One leg of a vertical-landing drone ends in a hollow plastic fairing round a metal strut, and needs a foot for concrete and gravel. From the ground up on the strut's axis: the strut's flat tip, 6 mm across, stops at 4 mm, and the fairing's end face lies at 14 mm. That face is a hollow teardrop of about 145 mm², 26 mm long and nearly 10 mm wide, and reaches 8.3 mm ahead of the axis. The foot has to carry 393 N in a hard landing, mostly into the fairing's end, and must never let the fairing be crushed. Sea air and -10 to 40 °C apply. One goes on each aircraft, 150 a year.

The load should go through rubber first and reach metal only when the rubber has given way too far. I make a shoe of EPDM, 90 Shore A, that covers the fairing's end: 26 x 10 mm with round ends. It stands 13.85 mm high, which leaves 0.15 mm for contact adhesive.

Over the fairing's 145 mm², 393 N presses with 2.7 MPa. Rubber this hard gives about 2 mm. If a blow squeezes it by 4 mm, the strut's tip meets the ground and takes over.

The bore is therefore open right through. At 5.7 mm it grips the 6 mm tip and keeps the shoe from sliding sideways off the fairing. The shoe is pressed in a simple two-plate mould that parts at its upper face, with a pin in the lid for the bore. The lower edge is rounded by 1 mm.

The part in FreeCAD (millimetres):

```python
"""Rear foot. A rubber shoe of 90 Shore A that bears on the fairing's end; the strut's tip guides it in an open bore and ends its travel."""

import FreeCAD as App
import Part
from FreeCAD import Vector

bond = 0.15
foot_grip = 0.6
shoe_width = 10
strut_tip = 6
blade_rows = ((14, 26, 0.36), (230, 80, 0.215))  # the fairing's end, and a section higher up: height over the floor, chord, thickness over chord
strut_at = 0.32  # the strut's axis, as a share of the fairing's chord from its front

height, chord, _ = blade_rows[0]
r = shoe_width / 2
front = chord * -(1 - strut_at) + r
back = chord * strut_at - r

outline = Part.Wire([
    Part.LineSegment(Vector(r, front, 0), Vector(r, back, 0)).toShape(),
    Part.Arc(Vector(r, back, 0), Vector(0, back + r, 0), Vector(-r, back, 0)).toShape(),
    Part.LineSegment(Vector(-r, back, 0), Vector(-r, front, 0)).toShape(),
    Part.Arc(Vector(-r, front, 0), Vector(0, front - r, 0), Vector(r, front, 0)).toShape(),
])
shoe = Part.Face(outline).extrude(Vector(0, 0, height - bond))
shoe = shoe.makeFillet(1, [e for e in shoe.Edges if e.CenterOfMass.z < 0.01])
bore = Part.makeCylinder((strut_tip - foot_grip / 2) / 2, height + 2, Vector(0, 0, -1))

result = shoe.cut(bore)
Part.show(result)
```
